On a hand-cranked fruit crusher, the arm connects a hexagonal steel hub, 24 mm across flats, to a steel grip 20 mm in diameter and 100 mm long. With the hub's axis as datum, the grip's axis is 280 mm away, parallel, and on the opposite face of the arm. The tip of the shaft, 16 mm in diameter, stands 4 mm proud of the hub on the arm's side. In a jam a hand pushes with 200 N at the middle of the grip. The crank is hosed down with the machine and stored wet. Two thousand are made a year.

The arm sees bending and some twist, and a closed section takes both. I use mild steel tube, 20 x 20 x 1.5 mm, sawn square and welded to hub and grip.

At the hub's edge, 12 mm from the axis, the bending moment is 200 x 268 = 53.6 N·m. Over a section modulus of about 610 mm³ that makes 88 MPa. The grip's offset of 60 mm from the arm's centre adds 12 N·m of twist, about 12 MPa.

The tube runs 22 mm past the hub's axis and 18 mm past the grip's, so both welds have flat metal all along the arm. A 16.5 mm hole in the hub-side wall only makes room for the shaft's tip; the outer wall stays whole. The ends stay open, so water drains out, and the welded crank is powder coated.

The part in FreeCAD (millimetres):

```python
"""Crank arm."""

import FreeCAD as App
import Part
from FreeCAD import Vector

TUBE_WALL = 1.5
TUBE_R = 2
CRANK_R = 280
ARM, ARM_HEEL, ARM_TOE, ARM_HOLE = 20, 22, 18, 16.5


def rounded_bar(width, height, radius, start, end):
    bar = Part.makeBox(end - start, width, height, Vector(start, -width / 2, -height / 2))
    long_edges = [e for e in bar.Edges if abs(e.tangentAt(e.FirstParameter).x) > 0.99]
    return bar.makeFillet(radius, long_edges)


def box_tube(width, height, start, end):
    outer = rounded_bar(width, height, TUBE_R, start, end)
    inner = rounded_bar(
        width - 2 * TUBE_WALL, height - 2 * TUBE_WALL, TUBE_R - TUBE_WALL, start, end
    )
    return outer.cut(inner)


arm = box_tube(ARM, ARM, -ARM_HEEL, CRANK_R + ARM_TOE)
arm = arm.cut(Part.makeCylinder(ARM_HOLE / 2, ARM, Vector(0, 0, -ARM)))  # for the shaft's end

result = arm
Part.show(result)
```
